Most of the switchgear of an indoor vehicle, about 4 kg, should be wired on the bench and lowered in as one unit. Design its base. Datum is the middle of four M6 spacers, 20 mm high, at ±190 across and ±131 fore and aft.

It goes down through an opening 446 mm wide, from 149 ahead to 144 behind the datum. Mounting points, forward negative:
- DIN rail, M4: x ±60 and ±180, y -70.
- Two motor drivers, M4: x ±95 and ±205, y 85.
- Two resistors, M4: x 170 and -130, y 27; x 130 and -170, y 3.
- Circuit board on 10 mm standoffs, M3: x ±74, y 53 and 117.

Leave a socket's way to the jack screws at x ±120, y -130, and a way for cables rising through a 40 mm grommet at x 0, y -150. Screw heads 8 mm high lie below. 24 a year.

One flat sheet is enough: 4 kg on four spacers needs no folded edges. I laser cut it from 2 mm galvanised steel, which needs no paint.

It measures 440 x 282 mm with 6 mm corners. That leaves 3 mm each side in the opening, 8 mm at the front and 3 at the back.

Two millimetres is too thin for a good M4 thread, and nobody can hold a nut underneath once the plate is in. So the twelve M4 points are 5.4 mm holes for clinch nuts, and the board gets four 4.2 mm holes for pressed standoffs. These holes are drilled, because clinched parts need a close, clean edge. The four spacer holes are 7 mm, a little loose, so that the wired plate drops on easily.

Three notches cut the front edge. Two are 30 wide and 26 deep, for a socket on the jack screws. The middle one is 70 wide and 21 deep and lets the cables rise.

CAD program (FreeCAD, mm):

```python
"""Electrical plate. The brief's datum, the middle of the four spacers, lies here at x 0, y -255; z = 0 is the underside, which rests on the spacers."""

import FreeCAD as App
import Part
from FreeCAD import Vector

SIDES = (1, -1)
CLEAR = {3: 3.4, 4: 4.5, 5: 5.5, 6: 6.6, 8: 9, 10: 11}  # clearance holes
THIN = 2
ARM_X = 120
GEAR_Y = -255
GEAR_SIZE = (440, 282)
GEAR_SCREWS = [(s * 190, GEAR_Y + t * 131) for s in SIDES for t in SIDES]
DIN_Y = -325
DIN_SCREWS = (-180, -60, 60, 180)
CLINCH_D = 5.4
DRIVER_X, DRIVER_Y, DRIVER_SCREW_X = 150, -170, 55
RESISTOR_X = 150
RESISTOR_Y = -240
RESISTOR_EAR = (20, 12)
UNIT_SCREWS = [place for s in SIDES for t in SIDES for place in ((s * DRIVER_X + t * DRIVER_SCREW_X, DRIVER_Y), (s * RESISTOR_X + t * RESISTOR_EAR[0], RESISTOR_Y + t * RESISTOR_EAR[1]))]
GEAR_NUTS = [(x, DIN_Y) for x in DIN_SCREWS] + UNIT_SCREWS
STANDOFF_D = 4.2
BOARD_SCREWS = [(s * 74, t * 32) for s in SIDES for t in SIDES]


def rounded_plate(x, y, length, width, radius):
    """A plate centred on x, y, with rounded corners."""
    box = Part.makeBox(length, width, THIN, Vector(x - length / 2, y - width / 2, 0))
    return box.makeFillet(radius, [e for e in box.Edges if e.BoundBox.ZLength > THIN / 2])


plate = rounded_plate(0, GEAR_Y, *GEAR_SIZE, 6)
edge_y = GEAR_Y - GEAR_SIZE[1] / 2
cutters = [rounded_plate(0, edge_y, 70, 42, 8)]
for s in SIDES:
    cutters.append(rounded_plate(s * ARM_X, edge_y, 30, 52, 8))  # room for a socket on the jack screws
for diameter, places in (
        (CLEAR[6] + 0.4, GEAR_SCREWS), (STANDOFF_D, [(x, DRIVER_Y + y) for x, y in BOARD_SCREWS]), (CLINCH_D, GEAR_NUTS)):
    for x, y in places:
        cutters.append(Part.makeCylinder(diameter / 2, THIN, Vector(x, y, 0)))

result = plate.cut(cutters)
Part.show(result)
```
